A drone's camera must not feel its motors, yet must hold its angle. Design the soft piece between it and its left side plate, 2.5 mm thick. Datum: tilt axis; u forward along the lens, v up.

Pocket, 1 deep on the camera's side, radius 1.5: (2.5, 12.3), (−8.5, 12.3), (−10.2, −3), (−9.3, −7.7), (−3, −12.3), (3, −12.3), (5.4, −8), (5.4, 8).
Window through the plate, radius 1.2: (4.5, 6.7), (−6.3, 6.7), (−9.2, −3), (−8.5, −6.7), (4.5, −6.7).
Slots through it, along u: 10.6 x 3 at (−2.6, 9.9), 5.6 x 2.4 at (0.4, −10.3).

Two M2 screws a side, at (0, ±3), hold the camera. Loosened, it tilts 12 degrees each way and slides 2.4 forward. Tightened, friction must hold 18 N mm over both sides. 100 a year; our printers can't run rubbery filament.

TPU sheet 3 mm thick is routed as it lies on its flange, which needs neither a mould nor a printer. The flange fills the pocket, and three plugs fill the window and slots.

The plugs are 0.1 mm larger all round than their openings, and the flange is 0.1 mm thicker than the pocket is deep. Nothing rattles, and the camera bears on the insert first. The free thickness is 0.5 mm more than the plate's, so the tightened screws squeeze the insert before their heads come level with the plate.

With the pocket alone, the camera would still feel the motors. It is 20 mm wide between plates 20 mm apart, and its flat side reaches back to u = −10.6, up to 1.5 mm behind the pocket, where it would lie on bare aluminium with no gap. Slid forward and tilted, its front corners also pass the pocket's front edge, by up to 1 mm. The plates' designer is therefore asked to mill both plates 0.3 mm deep on the camera's side, behind the pocket out to 13.5 mm from the tilt axis, and in a strip 1.5 mm wide along the pocket's front edge, from v = −10 to 10. This leaves 0.3 mm of air between camera and plate. The pocket's floor stays where it is, so the milling doesn't alter the insert.

Holding 18 N mm with four screws, 3 mm from the axis, takes 18 / (4 x 3) = 1.5 N of friction at each.

The screw slots are 2.2 mm wide. A tilt of 12 degrees moves a screw 3 x sin 12° = 0.62 mm along the lens. The slot's centreline therefore runs 0.52 mm to the rear, which with 0.1 mm of clearance is just enough, and 2.4 mm forward for the slide.

CAD program (FreeCAD, mm):

```python
"""Left camera insert. Drawn free: the windows squeeze its plugs, the camera its flange, and the camera's screws its whole thickness.

Drawn about the tilt axis: x to the craft's rear, y up, z outward from the flange's camera side. The lens line u points forward and 25 degrees up.
"""

import FreeCAD as App
import Part
from FreeCAD import Vector
from math import cos, radians, sin, tan

M2_HOLE = 2.2
WINDOW_R = 1.2
TILT = 25
CAGE_WINDOW = [(4.5, 6.7), (-6.3, 6.7), (-9.2, -3), (-8.5, -6.7), (4.5, -6.7)]
CAGE_SLOTS = [(-2.6, 9.9, 10.6, 3), (0.4, -10.3, 5.6, 2.4)]  # u, v, length, width
POCKET = [(2.5, 12.3), (-8.5, 12.3), (-10.2, -3), (-9.3, -7.7), (-3, -12.3), (3, -12.3), (5.4, -8), (5.4, 8)]
POCKET_DEEP = 1
INSERT_T, INSERT_GRIP = 3, 0.1  # a soft insert is this much larger than its windows all round, and than its pocket is deep
CAMERA_SCREW_V, CAMERA_SLOT_U = 3, 2.4
TILT_RANGE = 12  # each way, until a screw meets the rear end of its slot


def outline(corners, radius, grow=0):
    """A convex polygon with rounded corners, grown all round."""
    arcs = []
    for i, corner in enumerate(corners):
        to_last = (corners[i - 1] - corner).normalize()
        to_next = (corners[(i + 1) % len(corners)] - corner).normalize()
        half = to_last.getAngle(to_next) / 2
        inward = (to_last + to_next).normalize()
        centre = corner + inward * (radius / sin(half))
        reach = radius / tan(half)
        r = radius + grow
        start = centre + (corner + to_last * reach - centre).normalize() * r
        end = centre + (corner + to_next * reach - centre).normalize() * r
        arcs.append((start, centre - inward * r, end))
    edges = []
    for i, (start, middle, end) in enumerate(arcs):
        edges.append(Part.Arc(start, middle, end).toShape())
        edges.append(Part.LineSegment(end, arcs[(i + 1) % len(arcs)][0]).toShape())
    return Part.Face(Part.Wire(edges))


def turned(x, y, angle):
    a = radians(angle)
    return Vector(x * cos(a) - y * sin(a), x * sin(a) + y * cos(a), 0)


def cage(u, v):
    return turned(-u, v, -TILT)


def slot(u, v, between, width):
    """A slot along u, by its middle and the distance between its end centres."""
    h, r = between / 2, width / 2
    return Part.Face(Part.Wire([
        Part.LineSegment(cage(u - h, v - r), cage(u + h, v - r)).toShape(),
        Part.Arc(cage(u + h, v - r), cage(u + h + r, v), cage(u + h, v + r)).toShape(),
        Part.LineSegment(cage(u + h, v + r), cage(u - h, v + r)).toShape(),
        Part.Arc(cage(u - h, v + r), cage(u - h - r, v), cage(u - h, v - r)).toShape(),
    ]))


def cage_windows(grow=0):
    windows = [outline([cage(*c) for c in CAGE_WINDOW], WINDOW_R, grow)]
    for u, v, length, width in CAGE_SLOTS:
        windows.append(slot(u, v, length - width, width + 2 * grow))
    return windows


def cage_pocket():
    return outline([cage(*c) for c in POCKET], 1.5)


def camera_slots():
    rear = (M2_HOLE - 2) / 2 - CAMERA_SCREW_V * sin(radians(TILT_RANGE))
    return [slot((CAMERA_SLOT_U + rear) / 2, side * CAMERA_SCREW_V, CAMERA_SLOT_U - rear, M2_HOLE) for side in (1, -1)]


camera_insert = cage_pocket().extrude(Vector(0, 0, POCKET_DEEP + INSERT_GRIP))
camera_insert = camera_insert.multiFuse([w.extrude(Vector(0, 0, INSERT_T)) for w in cage_windows(INSERT_GRIP)]).removeSplitter()
for s in camera_slots():
    camera_insert = camera_insert.cut(s.extrude(Vector(0, 0, INSERT_T)))

result = camera_insert
Part.show(result)
```
